- Drives the counter of a hand pipette: ten teeth, so that the counter's axle turns five times for each turn of the volume wheel.
- Datum: the upper end of the axle, 2 mm thick and knurled to 2.05. The gear must sit at a repeatable height on it and never slip.
- Driving gear: 50 teeth, module 0.35, 20°, profile shift −0.3, 17.9 mm across the tips, axis 10.5 mm away. Its teeth lie 3.0 to 5.9 mm above the datum. During calibration it slides down 1.4 mm and back, and must stay in mesh. A flange 18.6 mm across sits directly on top of its teeth and moves with it.
- A fixed bearing post ends 5 mm below the datum.
- Room: 3 mm radius round the axle, apart from the driving gear.
- Torque: an estimated 10 N·mm at most, where the clutch slips.
- Steriliser steam, 121 °C. Make 50,000 a year.

Ten teeth of module 0.35 have a root circle of only 2.8 mm. A bore for the 2 mm axle would leave 0.4 mm under them. So the teeth stand above the axle's end on solid material, and a hub below does the gripping.

The hub's blind bore is 1.98 mm across and 4.5 mm deep. It presses 0.07 mm on the knurl, and its floor lands on the axle's end, which sets the height without a gauge. The hub's wall is over 1.1 mm.

The teeth run from 1.5 to 4.4 mm above the axle's end. They overlap the driving gear by 1.4 mm normally and 2.8 mm when it is down. Even then hub and flange each stay 0.1 mm clear.

A profile shift of +0.3 thickens the roots and matches the driver's −0.3, so the axes stay 10.5 mm apart. Tooth load is 10/1.75 = 5.7 N.

The gear is moulded in PEEK, which keeps such small teeth strong through steam.

The model, in build123d:

```python
"""Counter gear. It is pressed on as far as the floor of its bore.
z = 0 is the hub's lower end, 4.5 mm below the axle's upper end; z points up."""

from math import acos, cos, pi, radians, sin, tan
from build123d import *

DRAFT = 0.6
KNURLED = 0.02
MODULE = 0.5
SHIFT = 0.3
BACKLASH = 0.06
PRESSURE = radians(20)
DRIVE_MODULE = 0.35
DRIVEN_TIP_D = 4.3
DIGITS = 10  # teeth on this gear; the driving gear's 50 turn it five times to the volume wheel's once
AXLE_D = 2
AXLE_H = 45
AXLE_L = 43
GEAR_H, GEAR_HUB_L, GEAR_L = 83.5, 6, 8.9
CUT = Mode.SUBTRACT


def post(d, start, end, *places, taper=DRAFT, mode=Mode.ADD):
    """Round bosses or holes, d across at the start and narrowing toward the end."""
    with BuildSketch(Plane.XY.offset(start)) as ends:
        with Locations(*places or [(0, 0)]):
            Circle(d / 2)
    extrude(ends.sketch, end - start, taper=taper, mode=mode)


def teeth(count, which, shift, tip_d, module=MODULE):
    """A root circle with involute teeth at the numbered places; a gap lies on +x."""
    pitch = module * count / 2
    base, root, tip = pitch * cos(PRESSURE), pitch + (shift - 1.25) * module, tip_d / 2

    def flank(r, side):
        a = acos(min(base / r, 1))
        half = (module * (pi / 2 + 2 * shift * tan(PRESSURE)) - BACKLASH) / (2 * pitch) + tan(PRESSURE) - PRESSURE - tan(a) + a
        return r * cos(half), side * r * sin(half)

    with BuildSketch() as tooth:
        with BuildLine():
            for side in (1, -1):
                Line((0, 0), flank(base, side))
                ThreePointArc(flank(base, side), flank((base + tip) / 2, side), flank(tip, side))
            Line(flank(tip, 1), flank(tip, -1))
        make_face()
    with BuildSketch() as wheel:
        Circle(root)
        with Locations(*[Rot(0, 0, (k + 0.5) * 360 / count) for k in which]):
            add(tooth.sketch)
    return wheel.sketch


with BuildPart() as gear:
    post(AXLE_D + 2.4, GEAR_HUB_L, 0)
    extrude(Pos(0, 0, GEAR_HUB_L) * teeth(DIGITS, range(DIGITS), SHIFT, DRIVEN_TIP_D, DRIVE_MODULE), GEAR_L - GEAR_HUB_L)
    post(AXLE_D - KNURLED, 0, AXLE_H + AXLE_L - GEAR_H, taper=0, mode=CUT)

result = gear.part
```
